- Joins two neighbouring columns of small solar cells in series, on the front of a satellite's panel.
- The columns are 53 mm wide, with their middles 54 mm apart. Their ends lie in one line.
- Each column ends in three metal tabs, 11 mm wide, at its middle and 15.9 mm to either side. They reach 1 mm beyond the cells and are 0.5 mm thick. All six must be joined.
- Another string's conductor lies 9 mm beyond the cell ends. Keep at least 2 mm clear of it.
- Current: 0.27 A.
- Lies on insulating film, in vacuum and sunlight, from -40 to 70 °C.
- 480 are needed a year.

A straight bar is enough, since all six tabs end in one line. It's 104 mm long, so it passes the outermost tabs and stays 1.5 mm inside the columns' outer edges.

The bar starts where the tabs end, 1 mm off the cells, and each tab is welded to its edge. At 5 mm wide it stops 3 mm short of the next conductor.

The current hardly matters: 2.5 mm² of copper carries 0.27 A with a drop far under a millivolt. The width serves the bond to the film, which has 520 mm² to hold. At 0.5 mm the bar is level with the tabs, which helps the weld. It's cut flat from copper sheet and silvered.

CAD program (CadQuery, mm):

```python
"""Small link. y = 0 is the bar's middle, 3.5 mm beyond the cell ends; the two columns' middles are at x = 134.5 and 188.5, and z = 0 is on the film."""

import cadquery as cq

CELL_T, CELL_GAP = 0.5, 1
SMALL = (53, 31, 3)
SMALL_COLUMN = [80.5 + (SMALL[0] + CELL_GAP) * k for k in range(4)]
STRIP_W = 5
HALF_SMALL_BAR = 25

# A run along the ends of the columns from first to last.
first, last = SMALL_COLUMN[1], SMALL_COLUMN[2]

result = (
    cq.Workplane("XY")
    .center((first + last) / 2, 0)
    .rect(last - first + 2 * HALF_SMALL_BAR, STRIP_W)
    .extrude(CELL_T)
)
```
